This rod links a pipette's button cap to its brass spindle. It passes on thumb force and setting torque, and ends both the stroke and the adjustment.

Heights are from the foot of the spindle's plain round spigot, which is 4 mm across and 8 mm long.
- At the lowest setting, 15 µL, the rod must meet a 7.6 mm boss at 0. The stop collar's face is then at 3.5 mm, and 1.2 mm of stroke must remain.
- That face has an 8.4 mm hole and lies in an 11.1 mm cup.
- A guide nut, bore 11.1 mm, surrounds the rod. At full press it spans 18.7 to 26.2 mm.
- The cap's ceiling is at 39.9 mm, with a key across it 1.6 mm wide and 1.2 mm deep. Its recess is 15.9 mm wide; a 15.2 mm bead sits at 35.5 to 35.8 mm.

Loads: 35 N down, of which the spindle takes 11 N, and 50 N mm. It gets wiped with 70% ethanol. 100,000 a year, please.

Two stops fix the lower end. The hub's end face meets the boss at 0, and the shoulder must then be 3.5 + 1.2 = 4.7 mm up. The hub is 8 mm across to pass the collar's hole. The shoulder is 10.4 mm across and lands on the collar's face with (35 - 11) N / 29.5 mm² = 0.8 MPa.

Acetal slides in the guide nut, stands ethanol and is tough enough for a press fit. A 3.9 mm bore grips the plain spigot over 7.2 mm, between the chamfers, and carries the torque: the 0.1 mm of interference presses with about 35 MPa at first, and if creep leaves only a quarter of that, 9 MPa x (π x 4 x 7.2) mm² x 0.2 friction x 2 mm is still over 300 N mm, against 50. The spigot's end seats on a step, so the thumb's push does not rely on the grip.

The rod is injection moulded. A 7 mm core from the top leaves a shank wall of about 1.7 mm, and the head is cored from below for the same reason: thick sections would sink. The shank widens to 11 mm at the top for draft, yet still clears the nut at full press.

The 15.8 mm head has a sloped lower edge that the cap's bead snaps under, and a 1.8 mm keyway.

CAD program (build123d, mm):

```python
"""Button rod."""

from math import radians, tan
from build123d import *

DRAFT = 0.55
FIT = 0.1
LEAD = 0.8
UL_A_TURN = 10
LEAST, SETTING, MOST, SPARE = 20, 100, 200, 5  # uL; the stops lie SPARE beyond the rated range
BLOW_OUT = 3
STROKE, RATED_STROKE, FULL_STROKE, SHORT_STROKE = (ul / UL_A_TURN * LEAD for ul in (SETTING, MOST, MOST + SPARE, LEAST - SPARE))
LEDGE = 91.5
LEDGE_T = 2
ROD_D = 10.4
ROD_HEAD_D = 15.8
CAP_Z = 136.2
HUB_D, ROD_HOLLOW, KEY_W, KEY_H, CAP_ROOM, BEAD = 8, 7, 1.6, 1.2, 5, 0.36
SPIGOT_D = 4
SPIGOT_L = 8
BOSS_H = 3
CHAMFER = 0.4
LIP_T = 1.5
CHAMBER = LEDGE + LEDGE_T
COLLAR = CHAMBER + BLOW_OUT
HUB_END, SHOULDER = LEDGE + BOSS_H + STROKE - SHORT_STROKE, COLLAR + LIP_T + STROKE
ON_BASE = (Align.CENTER, Align.CENTER, Align.MIN)


def lean(height):
    """What a drafted wall moves over this height."""
    return height * tan(radians(DRAFT))


def profile(*points, plane=Plane.XZ):
    """A closed outline; on XZ, the half section of a round piece."""
    return plane * Face(Wire.make_polygon(points))


shoulder, skirt, seat, bore = SHOULDER - HUB_END, CAP_Z + 0.2 - HUB_END, SPIGOT_L, SPIGOT_D / 2 - 0.05
top, r, head = CAP_Z + CAP_ROOM - HUB_END, ROD_D / 2, ROD_HEAD_D / 2
with BuildPart() as rod:
    revolve(profile((bore, CHAMFER), (bore + CHAMFER, 0), (HUB_D / 2 - 0.6, 0), (HUB_D / 2 - FIT, 1), (HUB_D / 2, shoulder), (r, shoulder), (r + lean(top - 2.5 - shoulder), top - 2.5),
                    (head - 1.4, top - 2.5), (head - 1.3, skirt), (head - BEAD, skirt), (head - BEAD, skirt + 0.7), (head, skirt + 0.7 + BEAD), (head, top),
                    (ROD_HOLLOW / 2 + lean(top - seat), top), (ROD_HOLLOW / 2, seat + 1.5), (1, seat + 1.5), (1, seat), (bore, seat)), Axis.Z)
    with Locations((0, 0, top - KEY_H - FIT)):  # keyway for the cap
        Box(ROD_HEAD_D + 1, KEY_W + 2 * FIT, 2, align=ON_BASE, mode=Mode.SUBTRACT)

result = rod.part
```
